Please design the bearing for the cam shaft that charges the breaker's closing spring. The shaft runs in two side plates, with one bearing in each.

The plate is 4 mm thick and has a 22 mm hole. Take its inner face as datum. The shaft's journal is 17.94 mm. Its 21.94 mm shoulder stands 1.2 mm inside the datum, and a stop arm turning with the shaft comes within 1.5 mm of it. Outside the right-hand plate, a ratchet runs 1.3 mm away.

At full charge two cams, placed evenly between the plates, press on the shaft with 2.3 kN in all, so each bearing carries 1.15 kN. A rubber buffer on the same shaft also takes the driving lever's landing; that blow is still to be tested. The motor turns the shaft at 67° a second. It must last 8,000 operations on its first grease.

The yearly need is 6,000.

Slow turning, high load and one greasing for life suit a plain bush of phosphor bronze. It also stands knocks that could dent a rolling bearing's races.

The bore is 18 mm and the whole bush 5 mm long. The load is 1,150 / (18 × 5) = 13 MPa, modest for this bronze.

The body is 22.03 mm across, a 0.03 mm press fit in the plate, and as long as the plate is thick. It ends flush, clear of the ratchet. Even if the bore closes by the full 0.03 mm when pressed in, 0.03 mm of the 0.06 mm running clearance remains.

A 27 mm flange, 1 mm thick, sits on the plate's inner face. It takes the shaft's end thrust and stops the bush from being pushed out through the plate. It also cuts the gap at the shaft's shoulder from 1.2 to 0.2 mm, and still leaves the stop arm 0.5 mm.

Each bush is turned from cast tube in one chucking, so that bore and seat run true to each other.

CAD program (build123d, mm):

```python
"""Cam bush."""

from build123d import *

RIGHT = (1, 0, 0)
UP = (0, 0, 1)
TIGHT = 0.03
PLATE_T = 4


def turned(start, *steps, bore=0, edge=0.3, axis=Axis.X):
    """A turned body along an axis from start; each step is (diameter, where it ends). Both ends are chamfered."""
    corners, position = [], start
    for d, end in steps:
        corners += [(position, d / 2), (end, d / 2)]
        position = end
    if edge:
        first, last = corners[0][1], corners[-1][1]
        corners = [(start, first - edge), (start + edge, first), *corners[1:-1], (position - edge, last), (position, last - edge)]
    across = Vector(UP) if axis != Axis.Z else Vector(RIGHT)
    section = Face(Wire.make_polygon([axis.direction * a + across * r for a, r in [(start, bore / 2), *corners, (position, bore / 2)]]))
    revolve(section, axis)


with BuildPart() as bush:
    turned(-1, (27, 0), (22 + TIGHT, PLATE_T), bore=18, edge=0.2)

result = bush.part
```
